- A pocket on a cabinet door in which an operator parks a hand-held control pendant. 50 a year.
- Pendant: 310 long, 225 high, 48 thick, about 1.5 kg. It stands on its long edge with its screen outward; the screen is 205 wide, lies 15 right of the middle and begins 37.5 above that edge. Its corners are rounded at 35 and its back edge at 12.
- Its power key, 28 across, sits on the front face, 118 left of the middle and 42.5 above the lower edge. It must stay in sight and free to press.
- Door: flat sheet, 2 thick, with two 4.5 holes 312 apart, 32 above the pocket's underside. They can be reached from inside the door.
- Used many times a day, one-handed; wiped with disinfectant.

One-handed use asks for an open-topped box with some play. I fold it from 2 mm aluminium sheet, 330 × 56 outside and 50 deep. Inside that leaves 16 mm along the pendant and 4 mm across its thickness, so it drops in easily and leans only a little.

At this depth the front wall would cover the power key, whose lower rim is 30.5 above the pocket's underside. A notch 52 wide and 27 deep frees it, with 7.5 mm below the key and 12 at each side.

At 50 high the front wall would also hide the lowest 10.5 mm of the screen, which begins 39.5 above the pocket's underside. So a second, shallow notch brings the wall down to 39 over its middle 280 mm. That clears both ends of the 205 mm screen, even with the pendant pushed aside. The key's notch goes 16 deeper, to 23 above the underside. The wall's two ends stay 50 high, to close the corners and steady the pendant.

The screws come through the door from behind into two M4 clinch nuts in the back wall. The nuts stand 2 mm into the pocket. At ±156 they face the pendant's rounded back edge, and even with the pendant pushed aside 2 of the 4 mm of play remain.

The blank is laser-cut, the nut holes are drilled after folding, and powder coat takes the wiping.

CAD program (build123d, mm):

```python
"""Pendant holder. Drawn upside down; the pendant stands in it on its long edge, with its power key free in one notch and its screen over the other."""

from collections import namedtuple
from build123d import *

T = 2
BEND_R = 2
DOOR_DEPTH = 15
HOLDER, HOLDER_Z, HOLDER_SCREWS = (330, 56, 50), 780, (156, 32)  # the pendant's pocket on the rear door
KEY_NOTCH = (52, 27, 8)  # in the pocket's front wall, round the power key: wide, deep, corner radius
SCREEN_NOTCH = (280, 11, 8)  # in the middle of the same wall, which ends just below the screen here
PENDANT_KEY = (-118, -70)
PITCH = {2.5: 0.45, 3: 0.5, 4: 0.7, 5: 0.8, 6: 1, 8: 1.25, 12: 1.5}
CORE = {2.5: 2.05, 3: 2.5, 4: 3.3, 5: 4.2, 6: 5, 8: 6.8, 12: 10.5}
CLINCH = {3: (4.2, 6.3, 1.5), 4: (5.4, 7.9, 2), 6: (8.7, 11, 4)}  # self-clinching nuts: hole, body, height
Hole = namedtuple("Hole", "kind at along d depth")  # kind: drill, ream, flat (a counterbore), clinch (for a nut of d), tap (blind), thread (tapped through)
ADD, CUT = Mode.ADD, Mode.SUBTRACT


def corners_of(a, b, at=(0, 0)):
    return [(at[0] + s * a / 2, at[1] + t * b / 2) for s, t in ((1, 1), (-1, 1), (-1, -1), (1, -1))]


def bore_of(h):
    return CLINCH[h.d][0] if h.kind == "clinch" else h.d


def cut_holes(listed):
    """Threads are plain at their major diameter; a blind one has four pitches of core hole below it."""
    tools = []
    for h in listed:
        axis = Plane(Vector(h.at) - Vector(h.along) * 0.01, z_dir=h.along)
        tools.append(Solid.make_cylinder(bore_of(h) / 2, h.depth + 0.01, axis))
        if h.kind == "tap":
            tools.append(Solid.make_cylinder(CORE[h.d] / 2, h.depth + 4 * PITCH[h.d], axis))
    add(tools, mode=CUT)


def block(x0, x1, y0, y1, z0, z1, mode=ADD):
    with Locations(((x0 + x1) / 2, (y0 + y1) / 2, (z0 + z1) / 2)):
        Box(abs(x1 - x0), abs(y1 - y0), abs(z1 - z0), mode=mode)


def outline(points, plane=Plane.XY, radius=0):
    with BuildSketch(plane) as sketch:
        Polygon(*points, align=None)
        if radius:
            fillet(sketch.vertices(), radius)
    return sketch.sketch


def strip(path, plane=Plane.XY):
    """The section of folded sheet: the metal lies left of the path, and every corner is a bend."""
    points = [Vector(*p) for p in path]
    ways = [(b - a).normalized() for a, b in zip(points, points[1:])]
    lefts = [Vector(-w.Y, w.X) for w in ways]
    shifts = [lefts[0], *((a + b) / (1 + a.dot(b)) for a, b in zip(lefts, lefts[1:])), lefts[-1]]
    inner = [p + s * T for p, s in zip(points, shifts)]
    with BuildSketch(plane) as sketch:
        Polygon(*[(p.X, p.Y) for p in points + inner[::-1]], align=None)
        for k in range(1, len(points) - 1):
            radii = (BEND_R + T, BEND_R) if ways[k - 1].cross(ways[k]).Z > 0 else (BEND_R, BEND_R + T)
            for p, radius in zip((points[k], inner[k]), radii):
                fillet(sketch.vertices().sort_by_distance(p)[0], radius)
    return sketch.sketch


def tray(x0, x1, y0, y1, depth, open_end=False):
    """Sheet with its outer face at z = 0 and walls folded down. The walls along x close the corners; open_end leaves out the wall at x1."""
    bend = BEND_R + T
    xa, xb = x0 + bend, x1 - bend * (not open_end)
    across = [(y1, -depth), (y1, 0), (y0, 0), (y0, -depth)]
    extrude(strip(across, Plane.YZ.offset(xa)), xb - xa, dir=(1, 0, 0))
    along = [(x1, 0)] if open_end else [(x1, -depth), (x1, 0)]
    extrude(strip([*along, (x0, 0), (x0, -depth)], Plane.XZ.offset(-y0 - bend)), y1 - y0 - 2 * bend, dir=(0, 1, 0))
    if depth > DOOR_DEPTH:
        for y in (y0, y1 - T):
            block(x0, x1, y, y + T, -depth, -bend - 1)
        for x in (x0, x1 - T)[:2 - open_end]:
            block(x, x + T, y0 + T + 0.15, y1 - T - 0.15, -depth, -bend - 1)


HOLDER_POINTS = [(s * HOLDER_SCREWS[0], HOLDER_Z + HOLDER_SCREWS[1]) for s in (1, -1)]
HOLDER_HOLES = [Hole("clinch", (u, -HOLDER[1] / 2, HOLDER_Z - v), (0, 1, 0), 4, T) for u, v in HOLDER_POINTS]

with BuildPart() as part:
    tray(-HOLDER[0] / 2, HOLDER[0] / 2, -HOLDER[1] / 2, HOLDER[1] / 2, HOLDER[2])
    for x, (wide, deep, radius) in ((PENDANT_KEY[0], KEY_NOTCH), (0, SCREEN_NOTCH)):
        extrude(outline(corners_of(wide, 2 * deep, (x, -HOLDER[2])), Plane.XZ, radius), HOLDER[1], dir=(0, 1, 0), mode=CUT)
    cut_holes(HOLDER_HOLES)

result = part.part
```
